Design the foot plate of a robot arm's pedestal, 200 a year. A 200 mm square steel column is welded to the middle of its top, braced by four gussets 10 mm thick that run 70 mm outward from the middle of each column face. Below it lies a 20 mm steel deck, which can be tapped wherever you like. The arm bends the joint by up to 1,500 N m in any direction, thousands of times a day, and the pedestal must come off the deck for repair. An area of 400 × 400 mm is free around the column's axis.

The plate has to spread 1,500 N m into a deck that is only 20 mm thick, so I want many screws set far out. Eight M12 stand at 150 and 75 mm from the two centre lines. The most loaded one sees about 1,500 × 0.168 / 0.1125 = 2.2 kN, a small part of an M12's preload, so the joint does not open at each swing.

That pattern leaves the middle of each side to the gussets and 41 mm between screw heads and column for a key. A plate 360 mm square keeps 30 mm from the outer holes' centres to the edge.

It is cut by laser from S235, with a Ø100 hole in the middle. Welding a column and four gussets to one face pulls a plate hollow, so the underside is faced afterwards, to a finished 22 mm. The holes are opened to Ø13.5 after that.

The part in FreeCAD (millimetres):

```python
"""Pedestal sole."""

import FreeCAD as App
import Part
from FreeCAD import Vector

CLEAR = {3: 3.4, 4: 4.5, 5: 5.5, 6: 6.6, 8: 9, 10: 11, 12: 13.5, 16: 17.5}
PLATE_T = 22
SOLE = 360
SOLE_BORE = 100
SOLE_BOLTS = (300, 150)


def grid(a, b):
    return [(x * a / 2, y * b / 2) for x in (-1, 1) for y in (-1, 1)]


def bored(d, depth, top):
    return Part.makeCylinder(d / 2, depth, top, Vector(0, 0, -1))


SOLE_HOLES = grid(SOLE_BOLTS[0], SOLE_BOLTS[1]) + grid(SOLE_BOLTS[1], SOLE_BOLTS[0])


def pedestal_blank(size, bore, z0, z1):
    blank = Part.makeBox(size, size, z1 - z0, Vector(-size / 2, -size / 2, z0))
    corners = [e for e in blank.Edges if abs(e.CenterOfMass.z - (z0 + z1) / 2) < 1e-6]
    blank = blank.makeFillet(20, corners)
    return blank.cut(Part.makeCylinder(bore / 2, z1 - z0, Vector(0, 0, z0)))


sole = pedestal_blank(SOLE, SOLE_BORE, 0, PLATE_T)
sole = sole.cut([bored(CLEAR[12], PLATE_T, Vector(x, y, PLATE_T)) for x, y in SOLE_HOLES])

result = sole
Part.show(result)
```
